- Closes the valves of a small vacuum pump and connects its two hoses. One a pump, 1,000 a year.
- Datum: centre of the face on the pump head, z outward; mm.
- Head: 50 square, M3 screws at (±20,±20), their heads 5.7 across; locating seats 5.8 x 1.5 at all but (20,20).
- Between them lies a rubber flap sheet, 1 thick and 15 in radius, with flats at y = 11 and x = -13. It must go in one way only and seal round each flap.
- Inlet flap at (7,0): shuts against this cover. Outlet flap at (-2.7,0): opens into it. Both have 2.5 radius and root at y = -6.
- Hoses: soft, 4 bore, pushed on along z at (7,0) for the inlet and (-7,0) for the outlet.
- 70% vacuum on the inlet side; warm.

Sealing is the main task, since a leak between the two flaps would short-circuit the pump. The sheet lies in a recess 1.1 mm deep with the same two unequal flats. A ridge 0.35 mm high runs round each flap and bites 0.25 mm into the 1 mm rubber. A narrow ridge needs far less force than squeezing the whole sheet.

That force still pushes the middle outward, and the screws are at the corners. Two crossed ribs, 2.5 mm wide and standing 4.7 mm above the 2.8 mm floor, carry it toward them and stop short of the screw heads.

The outlet flap opens into a room 1.5 mm deeper than the recess. The outlet nozzle leaves 4.3 mm beside the flap, so the open flap cannot block it.

Both nozzles are 8 mm long and taper from 4.8 to 4.5 mm, which stretches the 4 mm hose. Moulded PPS with 40% glass gives nozzles, ridges and three locating pegs in one shot.

CAD program (build123d, mm):

```python
"""Head cover. The flap sheet lies in its underside, on z = 0; two ribs take the squeeze to the screws."""

from build123d import *

def corners(x, y):
    return [(u * x, v * y) for v in (-1, 1) for u in (-1, 1)]


CLEAR = {2.5: 2.9, 3: 3.4, 4: 4.5}
PUMP_SIZE = 50
HEAD_SCREW = 20
PEG_D = 5.5
PEG_L = 1.2
HEAD_SCREWS = corners(HEAD_SCREW, HEAD_SCREW)
PEGS = HEAD_SCREWS[:3]  # the fourth corner has neither peg nor seat, so head and cover seat one way round only
HEAD_WALL = 2
HEAD_FLOOR = 2.8
HEAD_R = 4
HEAD_BLEND = 0.6
DRAFT = 1
PLATFORM_R = 15.5
PAD_R = 4
PUMP_PORT = 7
PUMP_PORT_D = 3.1
FLAP_R = 2.5
FLAP_SLOT = 1.2
FLAP_ROOM = 1.5
EXIT_ASIDE, EXIT_ROOM, ROOM_BACK, ROOM_R = 4.3, 2.4, 6.7, 2  # the way out of a flap's room lies beside the flap, which stops on solid wall
INLET_FLAP, OUTLET_FLAP = PUMP_PORT, EXIT_ASIDE - PUMP_PORT
OUTLET_EXIT = (-PUMP_PORT, 0)
SHEET_R, SHEET_FLAT, SHEET_KEY, SHEET_T, SHEET_RECESS, SHEET_PLAY = 15, 11, 13, 1, 1.1, 0.2
RIDGES_X, CELL_L, CELL_R, RIDGE_W, RIDGE_H, FLAP_SEAT_D = (-10.6, 2.2, 11.9), 16, 3, 0.8, 0.35, 4.5
CAP_T, DOME_T, RIB_W, RIB_H, NOZZLE_D, NOZZLE_L = 5, 4.5, 2.5, 7.5, 4.8, 8
UP = (Align.CENTER, Align.CENTER, Align.MIN)
DOWN = (Align.CENTER, Align.CENTER, Align.MAX)


def rounded(points, radius):
    """A polygon with all its corners rounded."""
    with BuildSketch() as sketch:
        Polygon(*points, align=None)
        fillet(sketch.vertices(), radius)
    return sketch.sketch


def head_coring():
    """The hollow between the rim and the four screw pads."""
    wide, narrow = PUMP_SIZE - 2 * HEAD_WALL - 0.4, 2 * (HEAD_SCREW - PAD_R)
    with BuildSketch() as sketch:
        Rectangle(wide, narrow)
        Rectangle(narrow, wide)
        fillet(sketch.vertices().filter_by(lambda v: max(abs(v.X), abs(v.Y)) < HEAD_SCREW), PAD_R)
        fillet(sketch.vertices().filter_by(lambda v: max(abs(v.X), abs(v.Y)) > wide / 2 - 0.1), 1.5)
    return sketch.sketch


def edges_at(builder, z):
    return builder.edges().filter_by_position(Axis.Z, z - 0.01, z + 0.01)


def head_frame(height):
    """What head and cover share: floor, rim, screw pads, and the hollow pegs that locate them."""
    with BuildPart() as frame:
        with BuildSketch():
            RectangleRounded(PUMP_SIZE, PUMP_SIZE, HEAD_R)
        extrude(amount=height, taper=DRAFT)
        with BuildSketch(Plane.XY.offset(height)):
            add(head_coring())
        extrude(amount=HEAD_FLOOR - height, taper=DRAFT, mode=Mode.SUBTRACT)
        fillet(edges_at(frame, HEAD_FLOOR), HEAD_BLEND)
        with Locations(*PEGS):
            Cone(PEG_D / 2 - 0.15, PEG_D / 2, PEG_L, align=DOWN)
        with Locations(*HEAD_SCREWS):
            Hole(CLEAR[3] / 2)
    return frame.part


def flap_room(x, way_out):
    """The room into which the flap at x opens; it reaches on past the flap to its way out."""
    half = FLAP_R + FLAP_SLOT
    left, top = min(x - half, way_out[0] - EXIT_ROOM), max(half, way_out[1] + EXIT_ROOM)
    return rounded([(left, -ROOM_BACK), (x + half, -ROOM_BACK), (x + half, top), (left, top)], ROOM_R)


def sheet_outline(play=0):
    """Round, with two unequal flats, so that it lies in the cover one way round and one side up."""
    with BuildSketch() as sketch:
        Circle(SHEET_R + play)
        with Locations((0, SHEET_FLAT + play)):
            Rectangle(2 * SHEET_R, SHEET_R, align=(Align.CENTER, Align.MIN), mode=Mode.SUBTRACT)
        with Locations((-SHEET_KEY - play, 0)):
            Rectangle(SHEET_R, 2 * SHEET_R, align=(Align.MAX, Align.CENTER), mode=Mode.SUBTRACT)
        fillet(sketch.vertices().filter_by(lambda v: v.X < SHEET_KEY), 2)
    return sketch.sketch


def nozzle_bore():
    return Solid.make_cone(PUMP_PORT_D / 2, PUMP_PORT_D / 2 - 0.15, DOME_T + NOZZLE_L)


def ridges():
    """A narrow sealing ridge round both flaps' rooms, and between them."""
    left, middle, right = RIDGES_X
    with BuildSketch() as sketch:
        for x0, x1, grow, mode in ((left, right, RIDGE_W, Mode.ADD), (left, middle, -RIDGE_W, Mode.SUBTRACT), (middle, right, -RIDGE_W, Mode.SUBTRACT)):
            with Locations(((x0 + x1) / 2, 0)):
                RectangleRounded(x1 - x0 + grow, CELL_L + grow, CELL_R + grow / 2, mode=mode)
    return sketch.sketch


recess = Plane.XY.offset(SHEET_RECESS)
with BuildPart() as cover:
    add(head_frame(CAP_T))
    with BuildSketch(Plane.XY.offset(HEAD_FLOOR)):
        Circle(PLATFORM_R)
    extrude(amount=DOME_T - HEAD_FLOOR, taper=DRAFT)
    fillet(edges_at(cover, HEAD_FLOOR).sort_by(SortBy.LENGTH)[-1], HEAD_BLEND)
    for turn in (45, -45):
        with BuildSketch(Plane.XY.offset(HEAD_FLOOR)):
            Rectangle(PUMP_SIZE, RIB_W, rotation=turn)
        extrude(amount=RIB_H - HEAD_FLOOR, taper=DRAFT)
    with Locations((-PUMP_PORT, 0, DOME_T), (PUMP_PORT, 0, DOME_T)):
        Cone(NOZZLE_D / 2, NOZZLE_D / 2 - 0.15, NOZZLE_L, align=UP)
    extrude(sheet_outline(SHEET_PLAY), SHEET_RECESS, dir=(0, 0, 1), mode=Mode.SUBTRACT)
    extrude(flap_room(OUTLET_FLAP, OUTLET_EXIT), SHEET_RECESS + FLAP_ROOM, taper=DRAFT, mode=Mode.SUBTRACT)
    fillet(edges_at(cover, SHEET_RECESS + FLAP_ROOM), HEAD_BLEND)
    with BuildSketch(recess):
        add(ridges())
    extrude(amount=-RIDGE_H)
    with Locations(recess), Locations((INLET_FLAP, 0)):
        Cylinder(FLAP_SEAT_D / 2, SHEET_RECESS - SHEET_T, align=DOWN)
    with Locations((-PUMP_PORT, 0), (PUMP_PORT, 0)):
        add(nozzle_bore(), mode=Mode.SUBTRACT)

result = cover.part
```
